Two chains run on the outside of a spreader's left side plate. This part is the wall round them; a flat lid closes it, with its inner face 102 mm from the plate. Toward the plate, a rubber trim on the wall's edge takes up 3 mm.

Positions are forward and up from the drum's axis, in mm. The chains sweep 67 mm about (0, 0), 91 mm about (41, 103.5) and 31 mm about (−52, 280). A bearing plate that must also lie inside reaches from −74 to 174 forward and from −64 to 213 up. The trim is 6 mm wide and seals on the side plate, which is flat from −142 to 196 forward and down to −71, then rounds off to its foot at −77.

The wall carries no load beyond knocks and the trim's squeeze. Slush and salt strike it from outside. Two hundred a year are required.

With only knocks to bear, 2 mm S235 is enough. I cut one strip by laser, about 1,370 mm long, roll its corners and weld the single seam, which lies at the bottom. At this volume that needs no press tool.

The outline has five sides. It runs from −140 to 189 mm forward, which encloses the bearing plate and keeps the trim on flat metal at front and rear. The floor's inner face is 70 mm below the drum's axis, so the chain there clears it by 3 mm. It can go no lower: the outer half of the trim already lies over the plate's rounded foot, which is the seal's weak spot. The top slopes down toward the front, because only the small wheel at the rear stands high.

All corners have a 25 mm radius, round which rubber trim bends without kinks. The width is what remains between lid and trim: 102 − 3 = 99 mm. The band is welded to its lid, then powder coated.

The part in OpenSCAD (millimetres):

```openscad
/*
Chain cover band.

x runs forward and y up, from a point 77 mm below the drum's axis; z runs from the lid's inner face toward the side plate.
*/

$fn = 96;

THIN = 2;
SEAM = 0.5;  // gap of a butt weld
GUARD = [[189, 5], [189, 345], [-21, 408], [-140, 408], [-140, 5]];  // chain cover
GUARD_DEPTH = 104;
GUARD_RADIUS = 25;
SEAL_BASE = 3;

height = GUARD_DEPTH - THIN - SEAL_BASE;
eps = 0.01;

module outline(inset = 0) {
    offset(r = GUARD_RADIUS - inset)
        offset(delta = -GUARD_RADIUS)
            polygon(GUARD);
}

module band() {
    linear_extrude(height)
        difference() {
            outline();
            outline(THIN);
        }
}

module seam() {
    translate([0, GUARD[0][1], -eps])
        linear_extrude(height + 2 * eps)
            square([SEAM, 3 * THIN], center = true);
}

difference() {
    band();
    seam();
}
```
